Each guitar carries two of these, so 600 a year are needed. A player's strap hooks over them.
- The strap is leather, 2.5 to 3.5 mm thick, with a 10 mm hole and a slit that is pushed over the button by hand. It must not slip off when the player moves.
- The button stands on a felt washer, 12 mm across and 1.5 mm thick, on painted mahogany. One sits on the body's end, one on its back.
- A countersunk wood screw, 3.5 x 35 mm with a 7 mm head, holds each button through its felt and goes 21.5 mm into the mahogany.
- The strap pulls up to 200 N sideways, in any direction.
- Sweat and stage use; it should match chromed hardware.

The strap must go on by hand and stay on. The button therefore has a 14 mm head, which the 10 mm hole passes only when its slit opens, over a waist of about 8 mm, where the leather settles. The waist is rounded, so it doesn't cut the strap.

A pull of 200 N at the waist, about 4.5 mm up, gives 900 N mm. The 12 mm base turns that into roughly 150 N of tension in the fixing screw, which a wood screw of 3.5 mm holds easily. A narrower foot would raise the tension and dent the felt.

It is turned from brass C360 bar in one chucking, bored 3.8 mm and countersunk, so that the screw's head lies inside the 12 mm height. About 2 mm of wall remains at the waist. Chrome covers the brass.

The part in FreeCAD (millimetres):

```python
"""Strap button."""

import FreeCAD as App
import Part
from FreeCAD import Vector

BUTTON_SINK = (3.8, 7)
BUTTON_H = 12


def ring(shape, z):
    """Selects the circular edge centred on the axis at height z."""
    return min(shape.Edges, key=lambda e: e.CenterOfMass.distanceToPoint(Vector(0, 0, z)))


profile = [(0, 0), (6, 0), (6, 1.5), (3, 4.7), (7, 7.7), (7, BUTTON_H), (0, BUTTON_H), (0, 0)]
face = Part.Face(Part.makePolygon([Vector(x, 0, z) for x, z in profile]))
button = face.revolve(Vector(0, 0, 0), Vector(0, 0, 1), 360)

for z, radius in [(4.7, 1.8), (7.7, 1), (BUTTON_H, 3)]:
    button = button.makeFillet(radius, [ring(button, z)])

hole_d, sink_d = BUTTON_SINK
sink_r = sink_d / 2
hole = Part.makeCylinder(hole_d / 2, BUTTON_H + 2, Vector(0, 0, -1))
# 90 degree countersink, as deep as its radius
sink = Part.makeCone(0, sink_r, sink_r, Vector(0, 0, BUTTON_H - sink_r))
button = button.cut(hole).cut(sink)

result = button
Part.show(result)
```
